Design the shaft for the anticlockwise rotors of a racing quadcopter. It turns at 28,000 rpm, passes 0.14 N m at peak and is pulled upward with 12 N. Heights count from the motor's mounting face.

- Bearings with 4 mm bore and 5.6 mm inner rings sit at 1.5 to 5.5 and 9.5 to 13.5 mm. The upper ring must be fixed to the shaft; the lower is slid on afterwards.
- An M2.5 × 5 screw with a 0.5 mm washer closes the lower end.
- The rotor's bell has a 5 mm bore from 16.8 to 18.8 mm and is pressed on from above.
- The propeller hub, bore 5.1 mm, sits on the bell up to 26.8 mm.
- An M5 nut, 5.2 mm high, clamps hub and bell.

Keep it light, since it is flown. Blade strikes will try to bend it. Two are fitted per craft, 2,000 a year.

Only 4 mm of diameter is available in the bearings, and blade strikes bend the shaft, so I choose 42CrMo4, turned, hardened and ground.

The upper neck is 4.005 mm, a light press. The journal below is 3.99 mm, so the last bearing slides on. A 5.6 mm collar rests on the upper inner ring. The foot ends at 1.4 mm, which leaves the washer 0.1 mm of end play.

A flange, 7.5 mm wide and 1 mm thick, lies under the bell. The nut then clamps hub and bell against steel and not against the bearings. The bell's seat is 5.03 mm, for a press.

Friction at about 4.5 mm radius carries the torque: 0.14 / (0.2 × 0.0045) = 160 N of clamping is enough.

The M5 thread starts at 25.6 mm, inside the hub, and runs to 32.5 mm, just past the nut. A 2.05 mm bore runs right through. It saves weight and is the core hole for the M2.5 thread.

The model, in build123d:

```python
"""Shaft. The nut clamps propeller and bell on its flange. The M5 thread is right-hand and drawn plain."""

from build123d import *

TUBE_TOP = 13.5
BEARING_BORE = 4
BEARING_W = 4
INNER_RING_D = 5.6
BEARING_PRESS, JOURNAL_PLAY = 0.005, 0.01  # a light press on the shaft's neck (k5); the journal under it slides (g6)
SHAFT_NECK_D = BEARING_BORE + BEARING_PRESS
JOURNAL_D = BEARING_BORE - JOURNAL_PLAY
BEARING_Z = (1.5, TUBE_TOP - BEARING_W)
LEAD_IN = 0.2
BELL_CEILING = 16.8
SEAT_Z = 18.8
SHAFT_D, SHAFT_PRESS, SHAFT_TOP, SHAFT_BORE = 5, 0.03, 32.5, 2.05  # the bore is the core hole of M2.5
THREAD_Z = 25.6
THREAD_RELIEF_D = 3.9
THREAD_RELIEF_W = 1.6
SHAFT_SCREW_D = 2.5
SHAFT_TAP = 5.5
FLANGE_D = 7.5
FLANGE_T = 1
END_PLAY = 0.1
GRIND_RELIEF = 0.8
SHAFT_FOOT = BEARING_Z[0] - END_PLAY
ON_FLOOR = (Align.CENTER, Align.CENTER, Align.MIN)


def section(points):
    """Half section (radius, z) of a turned piece."""
    with BuildSketch(Plane.XZ) as sketch:
        Polygon(*points, align=None)
    return sketch.sketch


bore, journal, collar, stem, relief = SHAFT_BORE / 2, JOURNAL_D / 2, INNER_RING_D / 2, SHAFT_D / 2, THREAD_RELIEF_D / 2
seat, neck = stem + SHAFT_PRESS / 2, SHAFT_NECK_D / 2
with BuildPart() as shaft:
    revolve(section([(bore, SHAFT_FOOT), (journal - 0.15, SHAFT_FOOT), (journal, SHAFT_FOOT + 0.15), (journal, BEARING_Z[1] - LEAD_IN),
                     (neck, BEARING_Z[1]), (neck, TUBE_TOP - GRIND_RELIEF),
                     (journal - 0.15, TUBE_TOP - GRIND_RELIEF), (journal - 0.15, TUBE_TOP), (collar, TUBE_TOP), (collar, BELL_CEILING - FLANGE_T),
                     (FLANGE_D / 2, BELL_CEILING - FLANGE_T), (FLANGE_D / 2, BELL_CEILING), (seat, BELL_CEILING), (seat, SEAT_Z - 0.3), (stem, SEAT_Z),
                     (stem, THREAD_Z - THREAD_RELIEF_W), (relief, THREAD_Z - THREAD_RELIEF_W), (relief, THREAD_Z), (stem, THREAD_Z),
                     (stem, SHAFT_TOP - 0.5), (stem - 0.5, SHAFT_TOP), (bore, SHAFT_TOP)]), Axis.Z)
    with Locations((0, 0, SHAFT_FOOT)):
        Cylinder(SHAFT_SCREW_D / 2, SHAFT_TAP, align=ON_FLOOR, mode=Mode.SUBTRACT)

result = shaft.part
```
